Two short axles carry a 1 kg laser head between the arms of a yoke. Both are the same part. Distances run outward from the axle's inner end.

- 0 to 7 mm: a 20.02 mm register in the head, with an O-ring at 2 mm.
- 9.5 to 13.5 mm: lip seal for a 20 mm shaft.
- 14.5 to 21.5 mm: bearing 20 x 32 x 7, fitted on the bench. Axle and bearing then slide into the arm from outside.
- Three M3 threads in the head on a 14 mm circle. The same screws hold a pulley or a sensor arm on the outer end.
- Neither end may slip round, even by the play of the screws.
- A cable goes through one of them, with a plug that needs an 8 mm passage.
- Worst side load: 670 N at the bearing.

400 a year, in damp air.

Everything has to fit in a 20 mm circle. An 8 mm bore for the plug and 3.4 mm screw holes on the 14 mm circle leave 1.3 mm of metal on either side of each hole. That is thin, but the load is small: 670 N x 11 mm at the head's face gives about 11 MPa.

I turn it from 303 bar, because the seal runs directly on it and rust would cut the lip. The inner 14 mm is 19.98 mm in diameter, so the bearing passes freely until it reaches its 20.01 mm seat and is pressed on. A collar of 23.5 x 2 mm stops it at the outer end and centres the pulley.

A 2.98 mm hole right through takes a pressed 3 mm dowel at each end. The dowels fix the angle, and the screws only clamp.

CAD program (CadQuery, mm):

```python
"""Trunnion."""

import math
import cadquery as cq

CLEAR = {3: 3.4, 4: 4.5, 6: 6.6}  # clearance holes, by thread
LEAD_IN = 0.5
PRESS = 0.02
TILT_BEARING = (20, 32, 7)
TILT_BOSS_X = 50.5
TRUNNION_X = 29
TRUNNION_BORE = 8
TRUNNION_PCD = 14
COLLAR = (23.5, 2)
DOWEL = (3, 8)
TRUNNION_SEAT, TRUNNION_TRACK = 20.01, 19.98  # k5 in the bearing, which passes freely over the seal's track


def polar(radius, angle):
    return radius * math.cos(math.radians(angle)), radius * math.sin(math.radians(angle))


TRUNNION_HOLES, DOWEL_AT = [polar(TRUNNION_PCD / 2, 30 + 120 * k) for k in range(3)], (0, TRUNNION_PCD / 2)
BEARING_X = TILT_BOSS_X - TILT_BEARING[2]


def half_section(points):
    """A closed outline of (radius, height) points, to be revolved about z."""
    return cq.Workplane("XZ").polyline(points).close()


bore, track, seat, collar, neck = TRUNNION_BORE / 2, TRUNNION_TRACK / 2, TRUNNION_SEAT / 2, COLLAR[0] / 2, TILT_BOSS_X - TRUNNION_X
step, top = BEARING_X - TRUNNION_X, neck + COLLAR[1]
trunnion = (
    half_section([(bore + LEAD_IN, 0), (track - 0.4, 0), (track, 1), (track, step - LEAD_IN), (seat, step), (seat, neck), (collar, neck), (collar, top - 0.3),
                  (collar - 0.3, top), (bore + LEAD_IN, top), (bore, top - LEAD_IN), (bore, LEAD_IN)])
    .revolve(360, (0, 0, 0), (0, 1, 0))
    .faces(">Z").workplane(origin=(0, 0, 0))
    .pushPoints(TRUNNION_HOLES).hole(CLEAR[3])
    .pushPoints([DOWEL_AT]).hole(DOWEL[0] - PRESS)
)

result = trunnion
```
